The user slides this door off a pocket box to change two AAA cells, without tools, and it must stay shut in a 1.5 m fall. 100,000 are needed a year.

Lengths run from the box's outer end, heights from the ledges that the door slides on.

- Ledges and grooves: 24 mm across, 1.2 mm high. Lips over the first 6 mm narrow the opening above to 22 mm.
- End wall: 1.5 mm thick, its top level with the ledges. Just behind it a metal contact stands 1.5 mm lower.
- Fixed cover: starts at 52 mm. Under its edge is a pocket 22 mm wide, 1.2 mm high and 2 mm deep.
- Cells: their tops come to within 0.15 mm of ledge level.
- Outer face: at most 3 mm above the ledges.
- Box: 26 mm wide, its upright corners rounded to a 2.5 mm radius.

The lips hold one end and the cover's pocket the other, so the door needs 1 mm rails 23.6 mm across and a 1 mm tongue at its nose. Corner chamfers of 1 mm lead it in.

The catch is part of the door: a finger 10 mm wide and 21 mm long between two slits, with a bump 0.7 mm deep that drops behind the end wall and clears the contact. Lifting it over the wall strains the ABS by 3 x 2.2 x 0.7 / (2 x 18.3²) = 0.7%, and takes about 6.7 N at the bump. That is within a thumb's reach; holding in a fall must be tested.

Four low ribs beyond the finger's root give the thumb a grip without pressing on the catch. The underside is flat apart from the bump, so the door moulds in a two-plate tool.

CAD program (OpenSCAD, mm):

```openscad
// Battery door, placed as in the box: y = 0 is the middle of the box's length,
// its outer end is at y = -50, and the ledges are at z = 15.

$fn = 96;

DRAFT = 1;
PLAY = 0.2;
BOX_W = 26;
BOX_L = 100;
BOX_R = 2.5;
WALL = 1.5;
ROOM_W = 22;
RIM_Z = 15;
LID_T = 2.2;
LAP_T = 1;
LAP_L = 2;
BOX_H = RIM_Z + LID_T;
SPLIT_Y = 2;
RAIL_W = 23.6;
DOOR_W = ROOM_W - 2 * PLAY;
FINGER_W = 10;
FINGER_L = 21;
SLIT = 1.2;
BUMP = 0.7;
BUMP_W = 6;
DOOR_LEAD = 1;
GRIPS = 4;
GRIP_PITCH = 3;
GRIP_L = 14;
GRIP_W = 1.4;
GRIP_H = 0.4;
GRIP_DRAFT = 20;

end = -BOX_L / 2;
nose = SPLIT_Y - PLAY;
eps = 0.01;

// Outline of a plate at height z; the chamfer sets back the nose and its lead-ins.
function outline(width, nose, z, chamfer = 0) =
    let (
        inset = z * tan(DRAFT),
        x = width / 2 - inset,
        y = nose - inset - chamfer,
        lead = DOOR_LEAD - inset * (2 - sqrt(2)) + chamfer * (sqrt(2) - 1)
    )
    [
        [-x, end + inset, z],
        [x, end + inset, z],
        [x, y - lead, z],
        [x - lead, y, z],
        [-x + lead, y, z],
        [-x, y - lead, z]
    ];

// Solid through a stack of outlines, from the bottom up.
module loft(rings) {
    n = len(rings[0]);
    top = (len(rings) - 1) * n;
    polyhedron(
        points = [for (ring = rings) each ring],
        faces = concat(
            [[for (i = [0 : n - 1]) i]],
            [for (k = [0 : len(rings) - 2], i = [0 : n - 1])
                let (a = k * n + i, b = k * n + (i + 1) % n)
                [a, a + n, b + n, b]],
            [[for (i = [n - 1 : -1 : 0]) top + i]]
        )
    );
}

// A drafted plate from the end of the box to the nose, with lead-ins.
module make_plate(width, nose, height, chamfer = 0) {
    translate([0, 0, RIM_Z])
        loft(concat(
            [outline(width, nose, 0)],
            chamfer > 0 ? [outline(width, nose, height - chamfer)] : [],
            [outline(width, nose, height, chamfer)]
        ));
}

module box() {
    linear_extrude(BOX_H + eps)
        offset(r = BOX_R)
            square([BOX_W - 2 * BOX_R, BOX_L - 2 * BOX_R], center = true);
}

// slits beside the springy finger
module slits() {
    for (side = [-1, 1])
        translate([side * (FINGER_W + SLIT) / 2, end, RIM_Z - eps])
            linear_extrude(LID_T + 2 * eps)
                hull()
                    for (y = [-1, 1])
                        translate([0, y * (FINGER_L - SLIT / 2)])
                            circle(d = SLIT);
}

// detent, behind the end wall
module detent() {
    translate([0, end + WALL + 0.1, RIM_Z])
        rotate([90, 0, 90])
            linear_extrude(BUMP_W, center = true)
                polygon([
                    [0, eps], [0, 0], [0.9, -BUMP],
                    [1.2, -BUMP], [2.4, 0], [2.4, eps]
                ]);
}

// thumb grip
module grips() {
    inset = GRIP_H * tan(GRIP_DRAFT);
    for (k = [1 : GRIPS])
        translate([0, end + FINGER_L + GRIP_W / 2 + k * GRIP_PITCH, BOX_H])
            hull() {
                translate([0, 0, -eps])
                    linear_extrude(eps)
                        square([GRIP_L, GRIP_W], center = true);
                linear_extrude(GRIP_H, scale = [1 - 2 * inset / GRIP_L, 1 - 2 * inset / GRIP_W])
                    square([GRIP_L, GRIP_W], center = true);
            }
}

module make_door() {
    difference() {
        intersection() {
            union() {
                // rails
                make_plate(RAIL_W, nose, LAP_T, chamfer = LAP_T / 2);
                // tongue
                make_plate(DOOR_W, SPLIT_Y + LAP_L, LAP_T);
                // panel
                make_plate(DOOR_W, nose, LID_T);
            }
            box();
        }
        slits();
    }
    detent();
    grips();
}

make_door();
```
